- Tyre for the free-running rear wheels of a desk robot. It should run quietly and leave the wheel free to swivel on its contact when the robot turns on the spot.
- Datum: centre of the wheel.
- Hub: rim 32 mm across and 11 mm wide, with a central groove 5 mm wide and 1 mm deep.
- Rolling diameter: 44 mm.
- Cheeks stand 12.6 mm apart on either side of the wheel, which can slide 0.25 mm either way between them.
- Load: 8.4 N on each wheel; smooth floors, 10 to 35 °C.
- It must stay on without glue.
- Quantity: 3,000 a year.

Staying on without glue calls for a material that stretches and grips, so I use natural rubber, pressed in a mould. The bore is 31.2 mm, 0.8 mm under the rim: a stretch of about 2.6 % once the tyre is on. A bead 5 mm wide and 1 mm high lies in the rim's groove and holds the tyre against side forces. On its way there the bead, 29.2 mm across inside, has to pass over the 32 mm rim: a stretch of about 9.6 %, which a hand can still manage in soft rubber.

The tread is a half circle of 5.5 mm radius across the full 11 mm width. It touches the floor in a small patch in the middle, so there is little scrubbing when the robot swivels. A flat tread would drag over its whole width.

The round tread also suits the mould, which parts round its largest diameter, 44 mm. The bead is an undercut on the core, but soft rubber can be pulled over it. At 11 mm wide, the tyre keeps 0.8 mm from each cheek with the wheel in the middle, and 0.55 mm from the nearer one when the wheel has slid over.

The model, in CadQuery:

```python
"""Idler tyre."""

import cadquery as cq

WHEEL_R = 22
TYRE_W, TYRE_H = 11, 6
TYRE_STRETCH, BEAD_W, BEAD_H = 0.8, 5, 1  # the tyre is stretched on, and its bead lies in a groove round the rim
wheel_r = WHEEL_R

half, bore_r = TYRE_W / 2, wheel_r - TYRE_H - TYRE_STRETCH / 2
ring = (
    cq.Workplane("XZ")
    .moveTo(wheel_r - half, half)
    .lineTo(bore_r, half)
    .lineTo(bore_r, BEAD_W / 2)
    .lineTo(bore_r - BEAD_H, BEAD_W / 2)
    .lineTo(bore_r - BEAD_H, -BEAD_W / 2)
    .lineTo(bore_r, -BEAD_W / 2)
    .lineTo(bore_r, -half)
    .lineTo(wheel_r - half, -half)
    .threePointArc((wheel_r, 0), (wheel_r - half, half))
    .close()
    .revolve(360, (0, 0), (0, 1))
)

result = ring
```
